- Interrupts slot sensors to signal home and the ends of a 100 mm stroke.
- Datum: middle of the carriage's side face, level with the base's top; y outward, z up.
- Carriage threads: M1.6 at x ±2, z 4.3.
- Sensor slots: 5 mm wide, centred at y 9, open at the top at z −1, floor at z −10.5.
- Limit beams: 12.5 mm behind the datum at the start of the stroke, 9 mm ahead of it at the end.
- Home beam: 10 mm ahead of the datum at the start of the stroke.
- Each limit must switch at least 1.5 mm outside the stroke, and as early as that allows. Bumpers meet at 10 and 6 mm outside.
- The carriage cover leaves an opening 16 mm wide at its foot, narrowing to 14.9 mm at its top, z 7.
- No load but its own weight; indoor air.
- 600 a year.

Nothing loads the flag, so thin sheet does: 0.8 mm DC01, cut by laser, bent and zinc plated, with no tool to pay for.

The length sets the switching points. At 14 mm, half of it is 7 mm, so the limits switch 12.5 − 7 = 5.5 mm before the stroke and 9 − 7 = 2 mm after it. That leaves 4.5 and 4 mm to the bumpers. It also passes the cover's opening at its narrowest. The home sensor switches 10 − 7 = 3 mm into the stroke.

Two bends make a step shape out of one strip: a leg on the carriage's side, a shelf that passes 1.2 mm above the sensors, and a blade down into the slot. The blade is centred at 9 mm with 2.1 mm free on each side. It ends at z −7.5, which is 6.5 mm into the slot and 3 mm above its floor. Its lower corners are rounded by 1.5 mm.

The part in FreeCAD (millimetres):

```python
"""Y flag."""

import FreeCAD as App
import Part
from FreeCAD import Vector

FLAG_SCREW_AT, FLAG_SCREW_Z = 2, 4.3
FLAG_T = 0.8

high = 39
table = 20.5        # half the width of the slider's table
beam_y = 29.5
flag = 14           # its length: the limits trip 1.5 or more outside the stroke
shelf = 22.5        # height of the sensors' seat

CLEAR = {1.6: 1.8}
LEFT = Vector(0, 1, 0)
BOTH = (1, -1)


def edges_at(shape, points):
    """The edges whose middles lie at the points."""
    return [e for e in shape.Edges if any(e.CenterOfMass.distanceToPoint(p) < 1e-4 for p in points)]


def flag_fold():
    """y runs out from the slider's side, z up from the base's top."""
    out = beam_y - table
    top = FLAG_SCREW_Z + 2.2
    tip = shelf - high + 9
    under, over = 0.6 - FLAG_T / 2, 0.6 + FLAG_T / 2
    near, far = out - FLAG_T / 2, out + FLAG_T / 2
    points = [Vector(-flag / 2, y, z) for y, z in (
        (0, top), (0, under), (near, under), (near, tip),
        (far, tip), (far, over), (FLAG_T, over), (FLAG_T, top))]
    sheet = Part.Face(Part.makePolygon(points + points[:1])).extrude(Vector(flag, 0, 0))

    # The bends: inside, then outside.
    inside = [Vector(0, FLAG_T, over), Vector(0, near, under)]
    outside = [Vector(0, 0, under), Vector(0, far, over)]
    sheet = sheet.makeFillet(FLAG_T, edges_at(sheet, inside))
    sheet = sheet.makeFillet(2 * FLAG_T, edges_at(sheet, outside))

    # The corners of the tip.
    corners = [Vector(s * flag / 2, out, tip) for s in BOTH]
    return sheet.makeFillet(1.5, edges_at(sheet, corners))


p = flag_fold()
for s in BOTH:
    p = p.cut(Part.makeCylinder(CLEAR[1.6] / 2, FLAG_T + 0.2, Vector(s * FLAG_SCREW_AT, -0.1, FLAG_SCREW_Z), LEFT))

result = p
Part.show(result)
```
